This plate closes the hub of a six-rotor aircraft from above and carries its electronics. Origin: the hub's centre, with x toward the tail.

- Three arms, at 0°, 120° and 240°, lie in clamps 48 mm wide under it. M3 clamp screws come through 50 and 95 mm out, 19.5 mm to each side of each arm.
- At full thrust each arm pushes up with about 570 N at 95 mm and pulls down with 500 N at 50 mm. A similar plate lies 36 mm below.
- On top: a round board on three M3 points, 22 mm out at 60°, 180° and 300°; an M5 post in the centre; flat units of 44 × 44 mm at x = −98, 34 × 54 mm at x = 73, and 44 × 18 mm at x = 8, y = ±80.
- Six cable bundles rise 64 mm out, 11.5 mm to each side of the lines at 60°, 180° and 300°, and must not chafe.
- Room: an oval of 290 × 226 mm centred at x = −10, and x = 110 at most.
- 20 a year, outdoors.

With the plate below it, this one works as the skin of a sandwich. An arm's two rotors lift about 68 N at 425 mm, which is 25.5 N m at the inner clamp, inside which the plates carry it alone. Across plates whose middles are 38 mm apart that is about 670 N in each, or 7 MPa over the clamp's 48 mm width at 2 mm thickness. But this sandwich has no core, so between an arm's two clamps the plates may have to carry its push of 570 N by bending. The clamps are 12 mm long and leave 33 mm free. Half the push in each plate bends it there into an S, with 285 N × 16.5 mm = 4.7 N m at each end, or 147 MPa in a strip 48 mm wide. Together that is about 155 MPa, against a yield strength of 240 MPa. So 2 mm of 6061-T6 is enough, and light.

The outline follows what has to be carried. It reaches 125 mm forward under the square unit, 106 mm to each side and 108 mm toward the tail. Corners are rounded to 8 mm.

Twelve 3.4 mm holes pass the clamp screws and one of 5.5 mm the post's. Six 12 mm holes take rubber grommets for the cables. Three 4.2 mm holes are for pressed-in standoffs; these are drilled, since a press fit wants a truer hole than the laser leaves. Anodising protects the cut edges.

CAD program (build123d, mm):

```python
"""Upper plate."""

import math
from collections import namedtuple
from functools import cache
from build123d import *

DOWN = (0, 0, -1)
BOTH = (1, -1)
ON_BASE = (Align.CENTER, Align.CENTER, Align.MIN)
Drilled = namedtuple("Drilled", "at along d depth thread", defaults=(0,))  # thread: the tapped depth


def polar(radius, angle):
    return radius * math.cos(math.radians(angle)), radius * math.sin(math.radians(angle))


def circle_of(radius, count, first=0):
    return [polar(radius, first + k * 360 / count) for k in range(count)]


PITCH = {3: 0.5, 4: 0.7, 5: 0.8, 6: 1, 8: 1.25, 10: 1.5, 12: 1.5, 20: 1.5, 22: 1}
CLEAR = {3: 3.4, 4: 4.5, 5: 5.5, 6: 6.6, 8: 9, 10: 11}
PRESS_HOLE = 4.2
GROMMET_HOLE = 12
ARM_ANGLES = (0, 120, 240)
SADDLE_SCREW = 19.5
SADDLE_R = (50, 95)
CENTRE_T = 2
CENTRE_OUTLINE = [(108, 28), (55, 85), (-30, 107), (-78, 80), (-125, 38)]  # one half
ESC_SIDE = 11.5
ESC_WAY_R = 64
PDB_SCREWS = circle_of(22, 3, 60)


def drill(holes):
    """Cuts holes; a blind tapped one runs on at its core size and ends in the drill's point."""
    for hole in holes:
        mouth = Plane(origin=hole.at, z_dir=hole.along)
        with Locations(mouth):
            Cylinder(hole.d / 2, hole.thread or hole.depth, align=ON_BASE, mode=Mode.SUBTRACT)
        if 0 < hole.thread < hole.depth:
            core = (hole.d - PITCH[hole.d]) / 2
            with Locations(mouth):
                Cylinder(core, hole.depth, align=ON_BASE, mode=Mode.SUBTRACT)
            with Locations(mouth.offset(hole.depth)):
                Cone(core, 0, core * math.tan(math.radians(31)), align=ON_BASE, mode=Mode.SUBTRACT)


def circles(points, d, mode=Mode.SUBTRACT):
    with Locations(*points):
        Circle(d / 2, mode=mode)


def about_centre(point, angle):
    return tuple(Vector(point).rotate(Axis.Z, angle))[:2]


SADDLE_SCREWS = [about_centre((r, s * SADDLE_SCREW), angle) for angle in ARM_ANGLES for r in SADDLE_R for s in BOTH]
ESC_WAYS = [about_centre((ESC_WAY_R, s * ESC_SIDE), angle + 60) for angle in ARM_ANGLES for s in BOTH]
UPPER_PLATE_HOLES = [Drilled((*p, CENTRE_T), DOWN, PRESS_HOLE, CENTRE_T) for p in PDB_SCREWS]


def centre_plate(holes, pressed):
    with BuildPart() as plate:
        with BuildSketch() as outline:
            Polygon(*CENTRE_OUTLINE, *[(x, -y) for x, y in reversed(CENTRE_OUTLINE)], align=None)
            fillet(outline.vertices(), 8)
            for points, d in holes:
                circles(points, d)
        extrude(amount=CENTRE_T)
        drill(pressed)
    return plate.part


@cache
def make_upper_plate():
    return centre_plate([(SADDLE_SCREWS, CLEAR[3]), (ESC_WAYS, GROMMET_HOLE), ([(0, 0)], CLEAR[5])], UPPER_PLATE_HOLES)


result = make_upper_plate()
```
